- Half of a tow link between a rail drive and its load. Two halves close round a ball at each end.
- Ball centres: 123 mm apart. Each ball is 29.7 mm across, with 24.5 mm necks to both sides, 29.5 mm long over all, on a 20 mm pin.
- The link swings as far as 30° below level, and at least 5° aside.
- Load end: a fork 30 mm wide. Drive end: side plates 38 mm apart.
- Seen from the drive's pin: the tyre's tread passes 37 mm behind it, and a shelf's edge lies 22.5 mm ahead and 47.5 mm below.
- Force along the link, either way: 500 N rated, 1,350 N at 30° if the tyre grips on the hardest start.
- Workshop air, -15 to +40 °C.
- 3,000 halves a year; we have a press shop.

Two sheet halves can form the ball sockets themselves, so no housings have to be machined. The half is symmetrical, and one press tool makes both. DC01 is soft enough to draw the domes; the blank, 3 mm thick, is cut by laser, and the halves are spot welded back to back.

Each dome has an inner radius of 15 mm, which gives the ball 0.3 mm of play. It is cut open 6.5 mm above the back. The opening is then 27 mm wide: too small for the ball, but wide enough for its neck to tilt by 8°.

At the balls most of the flat sheet is gone, so lips 12 mm high carry the force past them. The four alone see 1,350 / (4 x 3 x 12) = 9 MPa.

Over both halves the lips measure 24 mm, 3 less than the fork on each side. The channel is 46 mm high and clears the shelf's edge by about 7 mm at 30° down. The rounded ends stay about 10 mm off the tyre.

The part in CadQuery (millimetres):

```python
"""Link half. A shallow channel with half a ball socket at each end; two are spot welded back to back.
The origin is a ball's centre, in the plane of the back; z runs along the pin, and y is upright when the link is level."""

import cadquery as cq

EDGE = 0.5  # the inner radius of the bend at a dome's foot
SHEET = 3
PRESS_R = 1.5
SPOT_D = 8
SPOT_DEPTH = 0.25
LINK_SPOT_PITCH = 33
LINK_L = 123
LINK_W = 46
LINK_END = 28
LINK_LIP = 12
LIP_OVER = 6
LINK_NOSE, LINK_ARCH = (22, 17, 6), 35  # the corner where an end's arch begins: along, across, radius; the arch's radius
BALL_R = 15
SOCKET_H = 6.5
ON = (True, True, False)


def spot_dent():
    """An electrode's mark in a face at z = 0."""
    return cq.Solid.makeCone(SPOT_D / 2 - 1, SPOT_D / 2, SPOT_DEPTH, pnt=cq.Vector(0, 0, -SPOT_DEPTH))


def link_form(skin):
    """What lies behind the link half's back (skin 0) or its hollow side (SHEET): a channel with two domes."""
    length = LINK_L + 4 * LINK_END
    channel = (
        cq.Workplane("XY", origin=(LINK_L / 2, 0, skin))
        .box(length, LINK_W - 2 * skin, 2 * LINK_LIP, centered=ON)
        .edges("|X and <Z")
        .fillet(PRESS_R + SHEET - skin)
    )
    domes = cq.Workplane("XY").pushPoints([(0, 0), (LINK_L, 0)]).sphere(BALL_R + skin, angle1=0)
    return (
        cq.Workplane("XY", origin=(LINK_L / 2, 0, -LINK_LIP))
        .box(length, 2 * LINK_W, 3 * LINK_LIP, centered=ON)
        .cut(channel)
        .union(domes)
        # the foot of each dome
        .edges("%CIRCLE")
        .filter(lambda e: abs(e.Center().z - skin) < 1e-3)
        .fillet(EDGE + SHEET - skin)
    )


side = [(LIP_OVER + 1, (LINK_W - 1) / 2 - SHEET), LINK_NOSE[:2]]
end = [*side, (LINK_END, 0), *[(x, -y) for x, y in side[::-1]]]
link = (
    cq.Workplane("XY")
    .polyline([(LINK_L + x, y) for x, y in end] + [(-x, -y) for x, y in end])
    .close()
    .extrude(SOCKET_H)
    .edges("|Z")
    .edges(">>Y[-2] or <<Y[-2]")
    .fillet(LINK_NOSE[2])
    .edges(">X or <X")
    .fillet(LINK_ARCH)
)
lips = (
    cq.Workplane("XZ", origin=(LINK_L / 2, -(LINK_W / 2 - SHEET - 1), 0))
    .rect(LINK_L + 2 * LIP_OVER, 2 * LINK_LIP)
    .extrude(SHEET + 2)
    .edges("|Y")
    .fillet(SHEET)
    .mirror("XZ", union=True)
)
spots = (
    cq.Workplane("XY", origin=(LINK_L / 2, 0, SHEET))
    .rarray(LINK_SPOT_PITCH, 1, 3, 1)
    .eachpoint(lambda loc: spot_dent().moved(loc), True)
)

result = link.union(lips).intersect(link_form(SHEET)).cut(link_form(0)).cut(spots)
```
